Inside a pool robot, the supply cable must be anchored so that a pull never reaches its plug. Design the upper half of that anchorage. Datum: the cable's axis, at the middle of the anchorage.

- Cable: 8 mm across, soft jacket, lying straight.
- Below it, the body has three cross ribs, 2 mm thick, at -10, 0 and +10 mm along the cable. Their tops are 2.9 mm under the axis.
- Four bosses for 2.9 mm screws stand at ±10 mm along and ±10 mm across. Their tops are level with the axis.
- Pull: 100 N, to IEC 60335-1, without damage to the cores.
- Always wet with chlorinated water.
- 20,000 a year.

Friction under a smooth saddle would depend on how tight the screws stay. I make the cable follow a wave instead. Two teeth at ±5 mm press down between the three ribs below. Each reaches to 2.9 mm from the axis, so it bites 1.1 mm into the jacket, as the ribs do from the other side.

The teeth are 2.4 mm thick at the root and taper by 15 degrees a side, which leaves a blunt tip of about 1.7 mm that dents rather than cuts.

The saddle is 2.5 mm thick, with feet that land on the four bosses. The bosses thus set the bite, not the fitter's hand. The outline is 28 x 28 mm.

Glass-filled PBT creeps little under steady screw load and takes up little water. The part is injection moulded, and its sides lean 3 degrees for release.

CAD program (build123d, mm):

```python
"""Cable clamp."""

import math
from functools import cache
from build123d import *

WALL = 2.5
DRAFT = 0.6
SMALL_CLEAR = 3.2
CABLE = 8
CLAMP_SPAN = 20
CLAMP_PITCH = 10
CLAMP_BITE = 1.1
SIDES = (-1, 1)


def lean(height, angle=DRAFT):
    return height * math.tan(math.radians(angle))


def rod(d, start, end, draft=0.0):
    """A round post or core pin, d across at its start, that narrows by the draft."""
    way = Vector(end) - Vector(start)
    base = Plane(origin=start, z_dir=way)
    if not draft:
        return Solid.make_cylinder(d / 2, way.length, base)
    return Solid.make_cone(d / 2, d / 2 - lean(way.length, draft), way.length, base)


def post(d, at, z0, z1, draft=DRAFT):
    return rod(d, (*at, z0), (*at, z1), draft)


def rounded(corners):
    """A face in the XY plane from (x, y) or (x, y, radius) corners."""
    with BuildSketch(mode=Mode.PRIVATE) as sketch:
        with BuildLine():
            Polyline([c[:2] for c in corners], close=True)
        make_face()
        for x, y, *radius in corners:
            if radius and radius[0]:
                fillet(sketch.vertices().sort_by_distance((x, y, 0))[0], radius[0])
    return upward(sketch.face())


def upward(face):
    return face if face.normal_at().Z > 0 else -face


def rectangle(x, y, radius=0):
    return rounded([(x[0], y[0], radius), (x[1], y[0], radius), (x[1], y[1], radius), (x[0], y[1], radius)])


def prism(face, start, end, draft=0.0, plane=Plane.XY):
    """The face drawn along the plane's normal from start to end; it narrows by the draft."""
    high = Vector(0, 0, abs(end - start))
    solid = Solid.extrude_taper(face, high, draft) if draft else Solid.extrude(face, high)
    return plane.offset(start) * (solid if end > start else solid.mirror(Plane.XY))


def centred(size, y=0, radius=0, grow=0):
    return rectangle((-size[0] / 2 - grow, size[0] / 2 + grow), (y - size[1] / 2 - grow, y + size[1] / 2 + grow), radius and radius + grow)


def row(count, pitch):
    return [pitch * (k - (count - 1) / 2) for k in range(count)]


def corners_of(half, y=0):
    return [(i * half[0], y + j * half[1]) for i in SIDES for j in SIDES]


@cache
def make_cable_clamp():
    """A saddle whose two teeth bend and bite the cable between three ribs of the body."""
    r, length = CABLE / 2 - 0.1, 2 * CLAMP_PITCH + 8
    with BuildPart() as clamp:
        with BuildSketch(Plane.YZ):
            Rectangle(CLAMP_SPAN + 8, WALL, align=(Align.CENTER, Align.MIN))
            Circle(r + WALL)
            Circle(r, mode=Mode.SUBTRACT)
            Rectangle(CLAMP_SPAN, CABLE, align=(Align.CENTER, Align.MAX), mode=Mode.SUBTRACT)
        extrude(amount=length / 2 + 1, both=True)
        add(prism(centred((length, CLAMP_SPAN + 8), radius=2), 0, 8, 3), mode=Mode.INTERSECT)
        add([prism(Pos(x, 0) * centred((2.4, CABLE - 1.5)), r + 0.3, CABLE / 2 - CLAMP_BITE, 15) for x in row(2, CLAMP_PITCH)])
        add([post(SMALL_CLEAR, at, 0, 5, 0) for at in corners_of((CLAMP_PITCH, CLAMP_SPAN / 2))], mode=Mode.SUBTRACT)
    return clamp.part


result = make_cable_clamp()
```
